A double gear for a clockwork toy. It takes the spring's drive, turns the leg axle and passes motion on to the speed brake.
- Axle: 1.5 mm steel, knurled; the gear must be fast on it.
- Driving wheel: 36 teeth, module 0.4, 9 mm away, lying 1.0 to 3.1 mm from the toy's centre plane. The axle must turn four times as fast.
- Driven pinion: 9 teeth, module 0.3, 7.35 mm away, from 3.1 to 4.7 mm.
- Teeth are 20° involutes; both mates are profile-shifted by 0.4 module, the wheel inward and the pinion outward.
- Axial room: from a partition at 0.4 mm to a bearing face at 5.0 mm. The gear sets the axle's end play.
- Torque from the driving wheel: 11.8 N mm, about 20 when overwound.
- 50,000 a year, greased once for life.

Ratio and centre distances settle the teeth: 9 of module 0.4 to meet the driving wheel, and 40 of module 0.3 for the next pinion. The small set is shifted outward and the large one inward, to match their mates.

The 40-tooth wheel is 1.2 mm thick and lies from 3.5 to 4.7 mm, so it passes the driving wheel's face with a 0.4 mm gap. The pinion is 2.5 mm long and covers the driving wheel's full width. Its tooth load is at most 20 / 7.2 = 2.8 N, light for acetal, which also runs well with little grease.

The 1.45 mm bore presses on the knurl and leaves 0.7 mm of wall under the pinion's teeth. A 2.7 mm collar on one end and a 3.4 mm boss on the other stop 0.15 mm short of partition and bearing. Both gears are moulded in one half of the tool, so they stay concentric, and the gate is on the wheel's web, clear of the teeth.

The model, in CadQuery:

```python
"""Leg gear. Pinion and wheel, pressed on the leg axle's knurl"""

from math import acos, cos, degrees, pi, radians, sin, tan
import cadquery as cq

LEAD = 0.3  # lead-in on tabs, pins and bores
MAIN_MODULE, MODULE = 0.4, 0.3  # from the spring to the legs, and on to the escape wheel
PINION = 9
LEG_TEETH = 40
PRESSURE_ANGLE, SHIFT = 20, 0.4  # pinions are shifted out and wheels in
PINION_TIP, DEDENDUM, BACKLASH = 1.25, 1.3, 0.12  # in modules; the backlash comes off each tooth
CASE_W = 13
PARTITION_T = 0.8
BEARING_D, BEARING_L = 3.4, 1.5  # bosses round the journals' holes
TIGHT = 0.05
END_PLAY = 0.15  # each shoulder to its wall
WHEEL_T, LAYER_GAP = 1.2, 0.4
COLLAR_D = 2.7
MAIN_T = 2.1
SHAFT_D = 1.5  # the wire of the winding shaft and the leg axle


def polar(radius, angle):
    return radius * cos(radians(angle)), radius * sin(radians(angle))


OUTER = CASE_W / 2
SPLIT = PARTITION_T / 2
THRUST = OUTER - BEARING_L  # inner face of the bearing bosses
FAR = THRUST - 2 * END_PLAY - WHEEL_T  # inner face of the wheels next to the wall
NEAR = FAR - LAYER_GAP  # outer face of the wheels next to the partition


def involute(plane, teeth, module):
    """The outline of a wheel or pinion, with a tooth on +x."""
    shift = SHIFT if teeth == PINION else -SHIFT
    pressure, pitch_r = radians(PRESSURE_ANGLE), module * teeth / 2
    base_r, root_r = pitch_r * cos(pressure), pitch_r - module * (DEDENDUM - shift)
    tip_r = pitch_r + module * (PINION_TIP if teeth == PINION else 1 + shift)
    thickness = module * (pi / 2 + 2 * shift * tan(pressure) - BACKLASH)

    def half(r):
        roll = acos(min(base_r / r, 1))
        return degrees(thickness / (2 * pitch_r) + tan(pressure) - pressure - tan(roll) + roll)

    start_r, step = max(base_r, root_r + module / 3), 360 / teeth
    mid_r = (start_r + tip_r) / 2
    outline = plane.moveTo(*polar(start_r, -half(start_r)))
    for at in (k * step for k in range(teeth)):
        outline = (
            outline
            .threePointArc(polar(mid_r, at - half(mid_r)), polar(tip_r, at - half(tip_r)))
            .threePointArc(polar(tip_r, at), polar(tip_r, at + half(tip_r)))
            .threePointArc(polar(mid_r, at + half(mid_r)), polar(start_r, at + half(start_r)))
            .threePointArc(polar(root_r, at + step / 2), polar(start_r, at + step - half(start_r)))
        )
    return outline.close()


def gear(teeth, start, end, module=MODULE):
    return involute(cq.Workplane("XY", origin=(0, 0, start)), teeth, module).extrude(end - start)


wheel = gear(LEG_TEETH, FAR, FAR + WHEEL_T).union(gear(PINION, NEAR - MAIN_T, FAR, MAIN_MODULE))
wheel = wheel.union(
    cq.Workplane("XY", origin=(0, 0, FAR + WHEEL_T)).circle(BEARING_D / 2).extrude(END_PLAY)
)
wheel = wheel.union(
    cq.Workplane("XY", origin=(0, 0, SPLIT + END_PLAY))
    .circle(COLLAR_D / 2)
    .extrude(NEAR - MAIN_T - SPLIT - END_PLAY)
)
wheel = wheel.faces(">Z").workplane(origin=(0, 0, 0)).hole(SHAFT_D - TIGHT)
wheel = wheel.faces(">Z").edges(cq.selectors.RadiusNthSelector(0)).chamfer(LEAD)

result = wheel
```
